Two lamps light the way of a tunnel rover, one on each side of its front bracket. Design one housing that fits both sides. Depths run back from the bracket's front face, heights from the floor.

- The bracket's side is flat, with M4 threads 26 mm back at heights 59 and 91.
- LED panel: 45 × 52 × 1.6 mm, 2 W, centred at height 76, facing forward, with four 2.9 mm tapping screws on 38 × 40 mm.
- Its two 1.8 mm wires go back over the axle tube to the body.
- That tube is 60 mm across, with its axis 69 mm back at height 75. Screw heads on it reach forward to 31.4 mm back.
- A wheel turns 74 mm out from the bracket's side, and the ends of its bolts 65 mm out.
- Mud, drips, knocks from stones.
- Two a year.

Two a year rule out a mould, and the wires need a long slanting channel that is awkward to drill, so the housing is printed from PA12 powder. It is symmetrical about its middle, which lets one shape serve left and right.

It is 47 mm wide, so the panel covers nearly all of its front. The room behind the panel is 20 mm deep with 3 mm side walls, and its corners keep solid round the four 2.3 mm screw holes. Behind that stands a solid 10 mm back, which two long M4 screws cross from the outside into the bracket.

The back ends 30 mm from the front, 1.4 mm clear of the screw heads. Above them a hood reaches on to 50 mm back, over the tube's shoulder, also with 1.4 mm to spare. In it a 5 mm channel rises one in four and leads the wires over the tube.

The channel's mouth faces up on the hood's rear slope; left open, it would let water run down along the wires to the back of the panel. So it is closed round the wires with silicone sealant once they are in, which has to be picked out before they can be drawn again. Water can still seep in round the panel's edge, and without a drain it would stand in the room. It leaves by a 5 mm hole through the room's 2.5 mm floor, in the middle and 10 mm back from the front.

CAD program (CadQuery, mm):

```python
"""Lamp housing. x runs forward, with the bracket's front face at 32; y is measured from the housing's middle and z from the floor."""

import cadquery as cq

CLEAR = {2: 2.2, 2.5: 2.9, 3: 3.4, 4: 4.5, 5: 5.5, 6: 6.6, 8: 9}
LAMP_W, LAMP_X, LAMP_Z, LAMP_WALL = 47, (2, 32), (52, 108), 3
LAMP_SCREWS = [(6, 59), (6, 91)]
PANEL = (45, 52, 1.6)
PANEL_Z = 76
PANEL_SCREWS = [(y, z) for y in (-19, 19) for z in (-20, 20)]


def rounded_prism(corners, width):
    """A prism across y, centred, from (x, z) or (x, z, corner radius)."""
    body = cq.Workplane("XZ").polyline([c[:2] for c in corners]).close().extrude(width / 2, both=True)
    for x, z, radius in (c for c in corners if len(c) > 2):
        body = body.edges("|Y").edges(cq.selectors.NearestToPointSelector((x, 0, z))).fillet(radius)
    return body


LAMP_PORT_Z, LAMP_PORT_WAY, LAMP_ROOM_X = 92, (-4, 0, 1), 12

(back, front), (low, high) = LAMP_X, LAMP_Z
lamp = rounded_prism([(back, low, 3), (front, low), (front, high - 5), (front - 14, high, 20), (back - 8, high, 12), (back - 20, high - 8, 1), (back - 14, high - 13, 2), (back, high - 13, 2)], LAMP_W)

# the room, with a screw post in each corner
room_plane = cq.Workplane("YZ", origin=(LAMP_ROOM_X, 0, PANEL_Z))
posts = room_plane.pushPoints(PANEL_SCREWS).circle(4).extrude(front - LAMP_ROOM_X)
room = room_plane.rect(LAMP_W - 2 * LAMP_WALL, PANEL[1] - 3 * LAMP_WALL).extrude(front - LAMP_ROOM_X).cut(posts)
lamp = lamp.cut(room)

lamp = lamp.cut(cq.Workplane("XZ", origin=(0, LAMP_W / 2, 0)).pushPoints(LAMP_SCREWS).circle(CLEAR[4] / 2).extrude(LAMP_W))
lamp = lamp.cut(cq.Workplane("YZ", origin=(front, 0, PANEL_Z)).pushPoints(PANEL_SCREWS).circle(2.3 / 2).extrude(-10))

# its rear mouth is closed round the wires with silicone sealant
port_plane = cq.Plane(origin=(front - 2, 0, LAMP_PORT_Z), xDir=(0, 1, 0), normal=LAMP_PORT_WAY)
lamp = lamp.cut(cq.Workplane(port_plane).circle(5 / 2).extrude(2 * (front - back)))

# drains the room through its floor
lamp = lamp.cut(cq.Workplane("XY", origin=(front - 10, 0, low)).circle(5 / 2).extrude(LAMP_WALL))

result = lamp
```
